Two identical jaws, one turned half round the long axis, carry the fingers of a gripper and slide 8 mm each in a fork 52 mm wide and 40 mm high, so 1,200 are needed a year. Measured from the plane of the two 7.96 mm cross rods, which lie 14.5 mm above and below the axis, the fork's floor is 14.2 mm behind and a row of three M5 finger screws at 15 mm pitch, with a 12 mm tongue, is 12.8 mm ahead, where each jaw grips with 235 N. A wedge, 17.96 x 13.56 mm, moves 12 mm forward between the jaws to open them, and drives each by a rib 5.96 mm wide at 33.7° to the axis, centred 7.2 mm behind the rods and 1.3 mm toward that jaw, with its top 9.2 mm from the axis.

Finger and rib both push off the line of the rods, so the jaw wants to tilt and bind. I give it an L shape: an 8 mm plate for the finger, and a 13 mm high leg that reaches under the wedge and rides 27 mm of one rod. The plate alone would bind far more.

The other rod passes through a slot, 8 mm wide and 8.4 mm high. It stops the jaw from turning but lets the rods' pitch stray by 0.2 mm.

The rib runs in an oblique groove, 6 mm wide and 2.4 mm deep, which leaves 1.1 mm over the rod's bore. The finger channel is 12.02 mm wide and 2 mm deep.

All these faces slide or locate, so the jaw is milled from 16MnCr5, case hardened and ground there. The finger threads are kept out of the hardening.

The model, in build123d:

```python
"""Jaw. The near jaw: a plate across both guide rods and a leg along the lower one. The far jaw is the same, turned over.

It is drawn shut. x runs forward from its rear face, 13.7 mm behind the plane of the rods; y = 0 and z = 0 lie on the long axis.
GUIDE_X, JAW_X, WEDGE_X and WEDGE_MID alone count from 25 mm behind the fork's floor.
"""

import math
from build123d import *

WIDTH, HEIGHT = 60, 40
BREAK = 0.3
THREAD_LEAD = 0.1
M5 = (5, 0.8, 4.2)
DRILL_POINT = 140
UNDER_TAP = 3  # a blind hole goes on so far under its thread
JAW_STROKE = 8
STROKE = 12  # of the wedge
WEDGE_ANGLE = math.degrees(math.atan2(JAW_STROKE, STROKE))
CHEEK_T = 4
FORK_W = WIDTH - 2 * CHEEK_T
GUIDE_X, GUIDE_Z, GUIDE_BORE = 39.2, 14.5, 8
JAW_X, JAW_L, JAW_T = 25.5, 31.5, 8
OPEN_GAP, SHUT_GAP = 0.3, 0.2  # left to the fork's cheek when open, and to the other jaw when shut; the wedge's stroke can be shifted to keep them
JAW_OUT = FORK_W / 2 - JAW_STROKE - OPEN_GAP
JAW_IN = JAW_OUT - JAW_T
LEG_END = JAW_IN - SHUT_GAP
LEG_T, ROOT_R = 13, 0.8
LEG_Z = HEIGHT / 2 - LEG_T
GUIDE_FLOAT = 0.2  # up and down, in the plate's slot: one rod guides a jaw and the other only keeps it from turning, so their pitch may stray
CHANNEL_W, CHANNEL_DEPTH = 12.02, 2  # finger seat 12 G8, ground to the middle of its band after hardening
FINGER_X, FINGER_PITCH = JAW_L - 5, 15  # three M5 finger screws
FINGER_THREAD = 10
GROOVE_W, GROOVE_DEPTH, GROOVE_R = 6, 2.4, 0.4  # oblique, for the wedge
WEDGE_X = JAW_X
WEDGE_L = 13
RIB_Y = 1.3  # each rib lies toward its own jaw, to keep its hold when that is open
WEDGE_MID = WEDGE_X + WEDGE_L / 2
FRONT = (1, 0, 0)
NEAR = (0, -1, 0)
FAR = (0, 1, 0)
TOP = (0, 0, 1)
DOWN = (Align.CENTER, Align.CENTER, Align.MAX)


def point_length(d):
    return d / 2 / math.tan(math.radians(DRILL_POINT / 2))


def lead_length(lead, angle):
    return lead / math.tan(math.radians(angle))


def seat(d, depth, lead=0.0, angle=45):
    """A flat-bottomed hole, down from the current locations, with a chamfer at its mouth."""
    Cylinder(d / 2, depth, align=DOWN, mode=Mode.SUBTRACT)
    if lead:
        Cone(d / 2, d / 2 + lead, lead_length(lead, angle), align=DOWN, mode=Mode.SUBTRACT)


def tapped(thread, depth, drilled=None, lead=BREAK):
    """A tapped hole; a blind one goes on to the depth drilled and ends in the drill's point."""
    major, _, core = thread
    seat(major, depth, lead)
    if drilled:
        seat(core, drilled)
        with Locations((0, 0, -drilled)):
            Cone(0, core / 2, point_length(core), align=DOWN, mode=Mode.SUBTRACT)


def facing(way, *points):
    """Locations for holes that are entered from the side that way names."""
    return Locations(*[Plane(origin=p, z_dir=way).location for p in points])


def across_rib(origin, angle):
    """A plane square to a rib or groove that runs at that angle to x; its own x points up."""
    return Plane(origin=origin, x_dir=TOP, z_dir=Vector(FRONT).rotate(Axis.Z, angle))


with BuildPart() as jaw:
    with BuildSketch(Plane.YZ) as section:
        Polygon((-JAW_OUT, -HEIGHT / 2), (LEG_END, -HEIGHT / 2), (LEG_END, -LEG_Z), (-JAW_IN, -LEG_Z), (-JAW_IN, HEIGHT / 2), (-JAW_OUT, HEIGHT / 2), align=None)
        fillet(section.vertices().sort_by_distance((-JAW_IN, -LEG_Z, 0))[0], ROOT_R)
        with Locations((-JAW_OUT, 0)):
            RectangleRounded(2 * CHANNEL_DEPTH, CHANNEL_W, ROOT_R, mode=Mode.SUBTRACT)
    extrude(amount=JAW_L)
    chamfer(jaw.edges().group_by(Axis.Y)[0], BREAK)
    # A bore through the leg for the lower rod, and a slot through the plate for the upper one
    for way, y in ((NEAR, -JAW_OUT), (FAR, LEG_END)):
        with facing(way, (GUIDE_X - JAW_X, y, -GUIDE_Z)):
            seat(GUIDE_BORE, JAW_OUT + LEG_END, BREAK)
    with BuildSketch(Plane.XZ.offset(JAW_IN)):
        with Locations((GUIDE_X - JAW_X, GUIDE_Z)):
            SlotCenterToCenter(2 * GUIDE_FLOAT, GUIDE_BORE, rotation=90)
    extrude(amount=JAW_T, mode=Mode.SUBTRACT)
    chamfer(jaw.edges(Select.LAST).filter_by(Plane.XZ), BREAK)
    with facing(NEAR, (FINGER_X, -JAW_OUT, FINGER_PITCH), (FINGER_X, CHANNEL_DEPTH - JAW_OUT, 0)):
        tapped(M5, JAW_T, lead=THREAD_LEAD)
    with facing(NEAR, (FINGER_X, -JAW_OUT, -FINGER_PITCH)):
        tapped(M5, FINGER_THREAD, FINGER_THREAD + UNDER_TAP, lead=THREAD_LEAD)
    # Oblique groove for the wedge's rib
    with BuildSketch(across_rib((WEDGE_MID - JAW_X, -RIB_Y, -LEG_Z), WEDGE_ANGLE)):
        RectangleRounded(2 * GROOVE_DEPTH, GROOVE_W, GROOVE_R)
    extrude(amount=WIDTH / 2, both=True, mode=Mode.SUBTRACT)

result = jaw.part
```
